Please design the seal between the nose cover of a spraying drone and the flat aluminium deck under it. It keeps rain, dust and wash water away from the flight electronics.

Take the middle of the rim's rear edge as datum, x forward. The outer corners of the cover's rim lie at (0, ±198), (150, ±198) and (176, ±70), rounded to 6 mm. Its wall is 2.5 mm thick. The cover's screw wells stand on the deck and hold the rim 1.1 mm above it. At the front a visor 132 mm wide, bent up from the deck, stands behind an opening through which the cover must breathe, so that stretch stays unsealed. The cover comes off for service; the seal should stay on the deck. 2,000 a year.

The gap is fixed at 1.1 mm by the screw wells, so the seal has to be soft and a little thicker. It must also be closed-cell, because open-cell foam that is squeezed so little soaks up wash water and lets it through. I choose 1.5 mm soft closed-cell EPDM foam, which is squeezed by 27 % and follows small waves in a moulded rim without lifting it.

The strip follows the rim from 0.3 to 5.5 mm inside its outline. That puts it under nearly the whole 2.5 mm wall and leaves about 3 mm more inside, both for a cover that sits slightly off and for glue area on the deck. The outer 0.3 mm keeps the foam from showing.

It is one piece, cut from sheet with a steel-rule die, so there is no joint at the corners to leak. In front it is left open over 152 mm, a little wider than the visor, so that air can pass there.

CAD program (CadQuery, mm):

```python
"""Nose gasket. x points forward from the drone's middle, so the rim's rear edge, the brief's datum, lies at x = 238; z = 0 is the deck's top."""

import cadquery as cq

GASKET = 1.5
NOSE_PLAN = [(238, 198), (388, 198), (414, 70)]


def pad(points, r, inset):
    """Extrudes an outline, moved in by inset, with its corners rounded."""
    return (
        cq.Workplane("XY")
        .polyline(points)
        .close()
        .offset2D(-inset, "intersection")
        .extrude(GASKET)
        .edges("|Z")
        .fillet(max(r - inset, 0.6))
    )


def make_cover_gasket():
    """Foam strip under a cover's rim. It stops at the nose's visor, where the cover breathes."""
    plan = [(x, -y) for x, y in NOSE_PLAN] + NOSE_PLAN[::-1]
    visor = cq.Workplane("XY").center(405, 0).rect(30, 152).extrude(GASKET)
    return pad(plan, 6, inset=0.3).cut(pad(plan, 6, inset=5.5)).cut(visor)


result = make_cover_gasket()
```
